This upright wall closes the control end of a pallet robot's welded frame. With a shelf, a top plate and a rear plate 222 mm behind it, it forms the boxes that hold up the centre leg.

Datum: x from the robot's middle, z from the floor.
- Fits between leg walls at x = ±329, on a floor plate at z = 35 and under a top plate at z = 176.
- The centre leg's sides (outer faces x = ±111) and the shelves (z = 118 to 123) end on its back.
- Load: 3.3 kN on the centre leg, 660 mm behind the wall.
- A charging socket, 56 x 26 mm, passes through at x = 0, z = 92. It has a 96 x 38 mm flange and M4 screws at x = ±40.
- Leads cross at x = ±65 to ±85, z = 50 to 125, and at x = -20, z = 56.
- Dry indoor use; 300 a year.

The wall is a flat plate that stiffens a welded box, so I cut it by laser from 6 mm S355, tap it, weld it in and coat it with the frame.

The leg's load levers on the box. At the wall it gives 3.3 x (660 - 222) / 222 = 6.5 kN, half to each side. Between the centre leg and a leg wall the plate spans 218 mm at its full height of 141 mm. The bending moment of about 360 N m gives 18 MPa there, so thickness isn't set by strength. Six millimetres also gives the M4 socket screws a full thread.

All openings stay within x = ±90, so both loaded spans remain whole. The middle window is 60 mm wide and runs down to z = 46. It takes the socket above and the low lead below it. Two windows of 35 x 84 mm, with 10 mm corners, pass the other leads.

The part in build123d (millimetres):

```python
"""Front wall, drawn flat: x from the robot's middle, y up from the floor. Its back lies on z = 0, and z points out toward the control end."""

from build123d import *

SIDES = (1, -1)  # right, left
FLOOR_Z, FLOOR_T = 27, 8
FLOOR_TOP = FLOOR_Z + FLOOR_T
PLATE_T = 6
LEG_X = 329
CENTRE_TOP = 176
PORT_Z = 92
SOCKET = (56, 26)
PORT_SCREW_X = 40


def rect(x0, x1, y0, y1, r=0, mode=Mode.ADD):
    with Locations(((x0 + x1) / 2, (y0 + y1) / 2)):
        if r:
            RectangleRounded(abs(x1 - x0), abs(y1 - y0), r, mode=mode)
        else:
            Rectangle(abs(x1 - x0), abs(y1 - y0), mode=mode)


def holes(points, d):
    with Locations(*points):
        Circle(d / 2, mode=Mode.SUBTRACT)


with BuildPart() as wall:
    with BuildSketch():
        rect(-LEG_X, LEG_X, FLOOR_TOP, CENTRE_TOP)
        rect(-SOCKET[0] / 2 - 2, SOCKET[0] / 2 + 2, 46, PORT_Z + SOCKET[1] / 2 + 2, 4, Mode.SUBTRACT)
        for s in SIDES:
            rect(s * 55, s * 90, 46, 130, 10, Mode.SUBTRACT)
        holes([(s * PORT_SCREW_X, PORT_Z) for s in SIDES], 4)
    extrude(amount=PLATE_T)

result = wall.part
```
